Two small dome cameras hang under the roof of a machine's hood, each from a roof rib. A rib is an aluminium tube of 50 x 50 mm, with corners rounded to a radius of 6 mm and a 3 mm wall, too thin to hold the camera's screws.

Provide a mounting point on the rib's underside. The camera weighs 0.4 kg. Its base plate is 4 mm thick, with two holes for M5 x 12 screws, 80 mm apart along the rib. The screws must not pierce the tube, which should stay dry inside, and the camera has to come off from below without anything loose to hold.

It shakes as the machine runs over rail joints, and gets rain and dust. Six a year.

A 3 mm wall holds less than four turns of M5, so a thicker pad goes between rib and camera. It is 6061-T6, since it is welded to an aluminium rib; a steel pad would have to be screwed on, and would need the very threads that are missing.

The M5 x 12 screws pass 4 mm of camera base and reach 8 mm into the pad, about one and a half diameters. At 10 mm thick, the pad leaves 2 mm between the screws' tips and the tube. The threads make nuts unnecessary.

The pad measures 110 x 40 mm. Its length leaves 15 mm beyond each screw's centre, so the threads stay away from the weld at the ends. Its width leaves 5 mm of the 50 mm rib free on each side for the weld. The rib's flat is only 38 mm wide, so the pad's long edges stand 1 mm over the rounded corners, less than 0.1 mm off the tube, and the weld fills the groove beside them. Its outline is laser-cut. Both holes, drawn at the thread's 5 mm, are drilled 4.2 mm and tapped M5, since a laser leaves so narrow a hole rough and tapered in 10 mm aluminium.

The part in CadQuery (millimetres):

```python
"""Camera pad."""

import cadquery as cq

CAMERA_SCREWS, CAMERA_PAD = 80, (110, 40, 10)


def pair(apart, x=0, y=0):
    return [(x - apart / 2, y), (x + apart / 2, y)]


long, wide, t = CAMERA_PAD

result = (
    cq.Workplane("XY")
    .rect(long, wide)
    .pushPoints(pair(CAMERA_SCREWS))
    .circle(5 / 2)
    .extrude(t)
)
```
